- Holds the upper end of one landing leg under a survey drone's belly.
- Datum: the point on the belly's flat underside above the centre of the leg's end; x outward along the leg.
- Leg: round tube, 14 mm outside. Its end is 9 mm below the datum, and it runs outward at 20° below level.
- Above the underside lies a 5.5 mm stack of plate, plastic skin and plate, and the top can hold captive nuts.
- The leg must be able to turn and slide until the gear has been aligned, then be locked. It must come out for repair.
- Landing load: 400 N upward at the foot, 225 mm out from the datum.
- Outdoors, wet grass and grit.
- 200 a year.

The foot's 400 N tries to lever the socket off the belly, so the base is long: a 52 x 38 mm flange, 3 mm thick. It pivots on its outer edge. Three M4 bolts hold it, two beside the body and one behind it, 46 mm from that edge. The rear bolt takes the most, about 1.1 kN, which is light work for an M4.

The leg slides into a 14.1 mm bore with a 26 mm grip and a floor that sets its depth. A 1.5 mm slit runs from the bore through the underside, and one M3 screw across it pinches the tube. Until that is tightened the leg can be turned, and later it can be withdrawn.

The body is 19 mm wide, which leaves 1 mm beside the 7 mm bolt heads. It is milled from 6061-T6, since flange, sloped bore and slit are all plain cuts, and black anodised against the wet.

The model, in build123d:

```python
"""Leg socket."""

import math
from build123d import *

LEG_SLOPE = 20
BRACKET_DROP, BRACKET_GRIP, BRACKET_W, BRACKET_FLANGE_W, BRACKET_FLANGE_T = 9, 26, 19, 38, 3
BRACKET_BACK, BRACKET_TAIL, BRACKET_CHIN, BRACKET_ROOT_R = -7, -21, -13.5, 3.5
BRACKET_BOLTS, BRACKET_BORE = [(7, -14), (7, 14), (-15.5, 0)], 14.1
PINCH_AT, SLIT_W, SLIT_TOP = (20, -10), 1.5, -4  # along and across the bore
ON_FACE = (Align.CENTER, Align.CENTER, Align.MIN)
UNDER_FACE = (Align.CENTER, Align.CENTER, Align.MAX)


def sin(angle):
    return math.sin(math.radians(angle))


def cos(angle):
    return math.cos(math.radians(angle))


def point(place, x=0, y=0, z=0):
    return [round(v, 3) for v in (place * Pos(x, y, z)).position]


BRACKET_AXIS = Pos(0, 0, -BRACKET_DROP) * Rot(0, LEG_SLOPE, 0)  # x along the bore, from its floor
BRACKET_SIDE = [(BRACKET_TAIL, 0), (BRACKET_GRIP / cos(LEG_SLOPE) + BRACKET_DROP * sin(LEG_SLOPE) / cos(LEG_SLOPE), 0),
                *(tuple(point(BRACKET_AXIS, u, 0, v)[::2]) for u, v in ((BRACKET_GRIP, BRACKET_CHIN), (14, BRACKET_CHIN))),
                (BRACKET_BACK, -17), (BRACKET_BACK, -BRACKET_FLANGE_T), (BRACKET_TAIL, -BRACKET_FLANGE_T)]

pinch = BRACKET_AXIS * Pos(PINCH_AT[0], 0, PINCH_AT[1]) * Rot(-90, 0, 0)
with BuildPart() as socket:
    with BuildSketch(Plane.XZ) as side:
        Polygon(*BRACKET_SIDE[::-1], align=None)
        fillet(side.vertices().sort_by_distance(BRACKET_SIDE[-2])[0], BRACKET_ROOT_R)
    extrude(amount=BRACKET_FLANGE_W / 2, both=True)
    with Locations(*[(0, s * (BRACKET_W / 2 + 10), -BRACKET_FLANGE_T) for s in (1, -1)]):
        Box(80, 20, 40, align=UNDER_FACE, mode=Mode.SUBTRACT)
    with Locations(BRACKET_AXIS * Rot(0, 90, 0)):
        Cylinder(BRACKET_BORE / 2, BRACKET_GRIP + 1, align=ON_FACE, mode=Mode.SUBTRACT)
    with Locations(BRACKET_AXIS * Rot(0, 90, 0) * Pos(0, 0, BRACKET_GRIP)):
        Cone(BRACKET_BORE / 2, BRACKET_BORE / 2 + 1, 1, mode=Mode.SUBTRACT)
    with Locations(BRACKET_AXIS * Pos(0, 0, SLIT_TOP)):
        Box(80, SLIT_W, 20, align=UNDER_FACE, mode=Mode.SUBTRACT)
    with Locations(pinch):
        Cylinder(1.5, BRACKET_W, mode=Mode.SUBTRACT)  # M3
        Cylinder(1.7, BRACKET_W, align=ON_FACE, mode=Mode.SUBTRACT)
    with Locations(*BRACKET_BOLTS):
        Hole(2.25, BRACKET_FLANGE_T + 1)

result = socket.part
```
